This spool throttles up to 80 L/min in a pressure reducing valve. All distances are from the shoulder that it rests on when open.
- Sleeve: hardened 16 mm bore, 11 mm outlet through the shoulder. Six 3.5 mm inlet holes centred at 9.75 mm, six 1 mm holes at 12.0 mm.
- A stop at 26.5 mm; the stroke is 5 mm. All holes must be shut 1 mm before it.
- Spring: 12.5 mm outside diameter, 13.5 N/mm, from a fixed face at 36.5 mm. It must be 20.5 mm long with the spool open, giving 66 N.
- The spool also feeds the spring's chamber: about 0.45 L/min at 6 bar difference.
- 345 bar at the inlet holes; the sleeve's bore can close by nearly 0.009 mm. Leakage past the shut spool should stay below the pilot feed.
- Mineral oil, -20 to 70 °C, filtered to 18/16/13. 2,000 pieces yearly.

Leakage and sticking pull the fit in opposite directions. I pair each spool to its sleeve with 0.014 to 0.017 mm of play, which leaves at least 0.005 mm when pressure closes the bore. Three shallow grooves even out the pressure round the spool.

The length is 26.5 - 5 = 21.5 mm. Oil enters a groove 5.5 mm wide, passes four 5 mm windows and leaves through a 10 mm hollow. The groove's edge, 8.5 mm from the nose, does the metering: it passes the last fine hole after 4 mm of travel and leaves 1 mm of overlap.

A 5.5 mm deep pocket takes the spring and sets its length. Between pocket and hollow stands a 2 mm web with a 0.6 mm orifice. Spotting from both sides shortens that hole to about 0.76 mm, which eases drilling.

The spool is turned from 100Cr6, hardened and ground to its sleeve; grinding leaves the metering edge sharp.

The part in build123d (millimetres):

```python
"""Spool. Its z runs from the spring's end to the nose, which rests on the shoulder at z = 21.5."""

from math import radians, tan
from build123d import *

POINT = 140  # angle of the drills' points
BREAK = 0.3
LAND_D = 27
BORE = 16
SPOOL_PLAY = 0.016
SPOOL_L = 21.5
SPOOL_GROOVE, HOLLOW_D, WINDOW_D, WINDOWS, POCKET_D, SPOOL_POCKET = (13, 7.5, 13), 10, 5, 4, 12.8, 5.5
ORIFICE_D, SPOT_D = 0.6, 4
BALANCE_GROOVES = [(15.5, z, z + 0.5) for z in (2, 5, 20)]
Z = Vector(0, 0, 1)
CUT = Mode.SUBTRACT


def point(d):
    """Height of a drill's point."""
    return d / 2 / tan(radians(POINT / 2))


def middle(groove):
    return (groove[1] + groove[2]) / 2


def barrel(d, length, edge=BREAK):
    """A cylinder with both edges broken."""
    return [(d - 2 * edge, 0), (d, edge), (d, length - edge), (d - 2 * edge, length)]


def turn(outline, mode=Mode.ADD):
    """Revolves a half section, closed to the axis."""
    points = dict.fromkeys([(0, outline[0][1]), *[(d / 2, z) for d, z in outline], (0, outline[-1][1])])
    with BuildSketch(Plane.XZ) as half:
        Polygon(*points, align=None)
    add(revolve(half.sketch, Axis.Z, mode=Mode.PRIVATE), mode=mode)


def hole(d, start, end):
    turn([(d, start), (d, end)], CUT)


def drilled(d, depth):
    turn([(d, 0), (d, depth), (0, depth + point(d))], CUT)


def groove(root, start, end):
    with BuildSketch(Plane.XY.offset(start)) as ring:
        Circle(root)
        Circle(root / 2, mode=CUT)
    extrude(ring.sketch, end - start, mode=CUT)


def cross_holes(d, z, count, start=0):
    with Locations((0, 0, z)), PolarLocations(0, count, start):
        Cylinder(d / 2, LAND_D, rotation=(0, 90, 0), align=(Align.CENTER, Align.CENTER, Align.MIN), mode=CUT)


def into(way, *places):
    """Places on a face, with z pointing into the metal."""
    return Locations(*[Plane(place, z_dir=way) for place in places])


with BuildPart() as spool:
    turn(barrel(BORE - SPOOL_PLAY, SPOOL_L))
    for each in (SPOOL_GROOVE, *BALANCE_GROOVES):
        groove(*each)
    hole(POCKET_D, 0, SPOOL_POCKET)
    hole(HOLLOW_D, SPOOL_GROOVE[1], SPOOL_L)
    for way, z in ((Z, SPOOL_POCKET), (-Z, SPOOL_GROOVE[1])):
        with into(way, (0, 0, z)):
            drilled(SPOT_D, 0)
    hole(ORIFICE_D, 0, SPOOL_L)
    cross_holes(WINDOW_D, middle(SPOOL_GROOVE), WINDOWS)

result = spool.part
```
